A battery of 3 kg, 108 mm wide and 70 mm deep with upright edges rounded by 5 mm, stands against an upright steel wall in a robot, with a 3 mm foam pad between them. This part holds it there, pressing the pad down to 2.1 mm, which takes about 150 N, and fastens to two M3 threads in the wall, 66 mm either side of the battery's middle. When the robot runs into something at 0.3 m/s and stops within 4 mm, the battery pulls away from the wall with 34 N; a fitter takes the part off with one tool to change the battery, and 2,000 are made a year.

The battery's front ends up 70 + 2.1 = 72.1 mm from the wall, so that is the inside depth of a simple hat-shaped strap. Tightening its two screws squeezes the pad by 0.9 mm, which takes up the battery's tolerance and stops rattling. The inside width is 109 mm, half a millimetre free on each side.

It is 2 mm steel sheet, 20 mm wide, laser-cut flat and folded four times. If the front acts as a beam resting at its ends, pad and impact give (150 + 34) × 109 / 8 = 2,500 N mm, and 2,500 / 13.3 mm³ = 188 MPa, close to yield. As the strap bows, the load shifts to its corners, which lowers this.

The bends have 2 mm inside radius, which clears the battery's rounded edges. The feet reach 73 mm from the middle, with 3.4 mm holes for the screws. Tumbling takes off the burrs that could cut the battery's case; zinc keeps off rust.

CAD program (CadQuery, mm):

```python
"""Battery strap. x runs up the battery; y across it; z away from the bulkhead."""

import cadquery as cq

STRAP_SHEET = 2
BULKHEAD_Y = -93  # its front face
BATTERY = (108, 70, 160)
STRAP_SCREW_X = 66
SIDES = (1, -1)

STRAP_WIDTH, BATTERY_PAD = 20, 3
BATTERY_Y = BULKHEAD_Y - 0.7 * BATTERY_PAD - BATTERY[1] / 2
STRAP_LEG = BATTERY[0] / 2 + 0.5 + STRAP_SHEET / 2
STRAP_END = STRAP_SCREW_X + 7
STRAP_TOP = BULKHEAD_Y - BATTERY_Y + BATTERY[1] / 2 + STRAP_SHEET

# Half of each face of the sheet, as (y, z) from the foot's end to the top
OUTER = [
    (STRAP_END, STRAP_SHEET),
    (STRAP_LEG + STRAP_SHEET / 2, STRAP_SHEET),
    (STRAP_LEG + STRAP_SHEET / 2, STRAP_TOP),
]
INNER = [
    (STRAP_END, 0),
    (STRAP_LEG - STRAP_SHEET / 2, 0),
    (STRAP_LEG - STRAP_SHEET / 2, STRAP_TOP - STRAP_SHEET),
]


def at(corners):
    """Picks the edges that run through corners (y, z), on both sides of the strap."""
    return lambda e: any(
        abs(abs(e.Center().y) - y) < 0.01 and abs(e.Center().z - z) < 0.01 for y, z in corners
    )


profile = (
    OUTER
    + [(-y, z) for y, z in reversed(OUTER)]
    + [(-y, z) for y, z in INNER]
    + INNER[::-1]
)

strap = cq.Workplane("YZ").polyline(profile).close().extrude(STRAP_WIDTH / 2, both=True)

# The inside radius of each bend is one thickness
strap = strap.edges("|X").filter(at([OUTER[1], INNER[2]])).fillet(STRAP_SHEET)
strap = strap.edges("|X").filter(at([INNER[1], OUTER[2]])).fillet(2 * STRAP_SHEET)

screw_holes = (
    cq.Workplane("XY")
    .pushPoints([(0, s * STRAP_SCREW_X) for s in SIDES])
    .circle(3.4 / 2)
    .extrude(STRAP_SHEET)
)

result = strap.cut(screw_holes)
```
